A door is held shut by steel cams that turn behind a fixed aluminium lip. This part sits on the lip's back, and the cam rides up it to pull the door against its seal.

- Datum: the cam's turning axis and the lip's rear face.
- The lip is 2 mm thick. Its free edge is 29 mm below the axis, and a wall stands 45 mm below it.
- The lip's other face carries the seal's foot, so nothing may stand proud there.
- The cam reaches 38 mm, with a flat tip about 13 mm wide. It swings in from one side and stops pointing straight down.
- Shut, the tip's face must rest 3.6 mm behind the lip. Before that the door may stand 2.4 mm further out.
- Load 230 N, pressing on the lip. Turning effort should stay near 1 N·m.
- Wet and dusty; 40,000 a year.

The cam has to slide under load without grease, so I choose acetal, moulded. The body is 37 mm long and 11.6 mm wide. Its crest is 3.6 mm high and starts 2 mm past the cam's axis, so the shut cam's leading side rests on a level surface.

From there the ramp falls to 0.8 mm over 24 mm, a slope of about 7 degrees. With the door 2.4 mm out, the cam's face is 1.2 mm behind the lip and passes over the toe with 0.4 mm to spare.

Under the full 230 N the turning effort misses its aim. With dry friction of 0.2 and a slope of 0.12, about 30 mm from the axis, it is 230 × 0.32 × 0.030 = 2.2 N·m, and still 1.4 N·m on the level crest, so a flatter ramp would not cure it. Whoever turns the cam must press the door in beside it with about 130 N, which leaves 100 N on the cam and an effort of about 1 N·m. I ask that the door's instructions say so.

The load presses the part onto the lip, so its fastening only has to locate it. Two 3.2 mm studs pass through the lip and are heat-staked into countersinks, flush under the seal. The mould makes them straight pins, 2.9 mm long, as finished 5.4 mm heads would not enter the lip's holes. The 0.9 mm that passes the lip fills the countersink. Sides have 3 degrees of draft, and the top edges are rounded to 0.6 mm.

The model, in FreeCAD:

```python
"""Striker. A wedge on the lip's back, which the cam climbs to draw the leaf in. Its studs are drawn as moulded, and are staked flush under the seal's foot.

z = 0 is the lip's rear face, and z runs back from it, away from the seal. x runs along the lip from the cam's axis,
toward the side that the cam comes from. y = 0 is the part's centreline, 34.8 mm below that axis.
"""

import math

import FreeCAD as App
import Part
from FreeCAD import Vector

CUTOUT_FIT = 2
CUTOUT_R = 83.5
WEB_R = CUTOUT_R - CUTOUT_FIT
LIP_R = WEB_R - 18
LIP_T = 2
BULB_W = 8
RIB_W = 1.2
RIB_HOOK = 0.6
SEAL_R = LIP_R + RIB_W + RIB_HOOK + BULB_W / 2
RIVET_D = 3.2
RIVET_SINK = 5.4
STRIKE_T, STRIKE_TOE, STRIKE_W = 3.6, 0.8, 2 * (SEAL_R - LIP_R)  # a wedge on the back of the lip
STRIKE_HEEL, STRIKE_CREST, STRIKE_END, STRIKE_STUDS = -15, -2, 22, (-10, 17)  # along the lip, from the latch's axis

corner_r = 1.5
draft = STRIKE_T * math.tan(math.radians(3))
half_w = STRIKE_W / 2
x0, x1 = STRIKE_HEEL + corner_r, STRIKE_END - corner_r  # the corners' centres
y1 = half_w - corner_r


def prism(points, along):
    """Extrude a closed polygon."""
    return Part.Face(Part.makePolygon(points + points[:1])).extrude(along)


# Drafted block: one prism each way, and a quarter cone in each corner
lengthwise = prism(
    [
        Vector(x0, -half_w, 0),
        Vector(x0, half_w, 0),
        Vector(x0, half_w - draft, STRIKE_T),
        Vector(x0, -half_w + draft, STRIKE_T),
    ],
    Vector(x1 - x0, 0, 0),
)
crosswise = prism(
    [
        Vector(STRIKE_HEEL, -y1, 0),
        Vector(STRIKE_END, -y1, 0),
        Vector(STRIKE_END - draft, -y1, STRIKE_T),
        Vector(STRIKE_HEEL + draft, -y1, STRIKE_T),
    ],
    Vector(0, 2 * y1, 0),
)
corners = []
for x, y, turn in ((x1, y1, 0), (x0, y1, 90), (x0, -y1, 180), (x1, -y1, 270)):
    corner = Part.makeCone(corner_r, corner_r - draft, STRIKE_T, Vector(x, y, 0), Vector(0, 0, 1), 90)
    corner.rotate(Vector(x, y, 0), Vector(0, 0, 1), turn)
    corners.append(corner)

slope = prism(
    [
        Vector(STRIKE_CREST, -STRIKE_W, STRIKE_T),
        Vector(STRIKE_END, -STRIKE_W, STRIKE_TOE),
        Vector(STRIKE_END, -STRIKE_W, STRIKE_T),
    ],
    Vector(0, 2 * STRIKE_W, 0),
)
striker = lengthwise.multiFuse([crosswise] + corners).removeSplitter().cut(slope)
striker = striker.makeFillet(0.6, [edge for edge in striker.Edges if edge.BoundBox.ZMin > STRIKE_TOE / 2])

# A straight pin, with as much plastic as the staked stud and its countersunk head
stud_r, head_r = RIVET_D / 2, RIVET_SINK / 2
stud_l = LIP_T - (head_r - stud_r) + (head_r**3 - stud_r**3) / (3 * stud_r**2)
studs = [Part.makeCylinder(stud_r, stud_l, Vector(x, 0, 0), Vector(0, 0, -1)) for x in STRIKE_STUDS]

result = striker.multiFuse(studs)
Part.show(result)
```
